- Carries a lamp's head out from its upper pivot and hides the electric lead. Datum: that pivot's axis, distances along the arm.
- Pivot end: a 12.8 mm socket with its floor at 8 mm. The lead, 4.3 mm thick, enters here from an 11 mm passage.
- Far end: a threaded end piece has its 12.7 mm collar's face at 526 mm, and a spigot, 9.5 mm across and 10 mm long, that points back into the arm.
- The head weighs 0.6 kg, its joint 554 mm out. The pivot slips at 15 N m, which is the most the arm must bear.
- It is seen and touched; dry rooms.
- 2,000 a year.

A long, slim, hollow part that carries bending is a stock tube: S355, 12.7 mm outside with a 1.6 mm wall, sawn square to 518 mm.

At the pivot end 15 N m gives 15,000 / 138 mm³ = 109 MPa. The head's 5.9 N bends the arm by about 1.8 mm, from 5.9 × 554³ / (3 × 210,000 × 877), which the eye will not notice.

The bore is 9.5 mm, too tight for a 9.5 mm spigot with braze round it. The far end is therefore drilled to 9.6 mm for 11 mm, 1 mm deeper than the spigot, so the collar seats on the tube's end. The pivot end is countersunk to 11 mm, to match the passage and spare the lead a sharp edge.

Both ends are brazed, and the arm is then powder coated.

The model, in CadQuery:

```python
"""Arm. Its pivot end lies on z = 0, 8 mm out from the pivot's axis; the far end is toward +z."""

import cadquery as cq

ARM_L = 554
TUBE_D = 12.7
TUBE_WALL, TUBE_SEAT, MOUTH_D = 1.6, 9.6, 11  # both ends are drilled to size, and the pivot end is countersunk for the lead
BARREL_FLOOR = 8
ARM_SHANK = 25  # from the end piece's collar to the head's joint
END_SPIGOT = 10
END_COLLAR = 3
ARM_TUBE_L = ARM_L - BARREL_FLOOR - ARM_SHANK - END_COLLAR

arm = (
    cq.Workplane("XY")
    .circle(TUBE_D / 2)
    .circle(TUBE_D / 2 - TUBE_WALL)
    .extrude(ARM_TUBE_L)
    .faces("<Z")
    .workplane()
    .cskHole(TUBE_SEAT, MOUTH_D, 90, depth=TUBE_WALL)
    .faces(">Z")
    .workplane()
    .hole(TUBE_SEAT, END_SPIGOT + 1)
)

result = arm
```
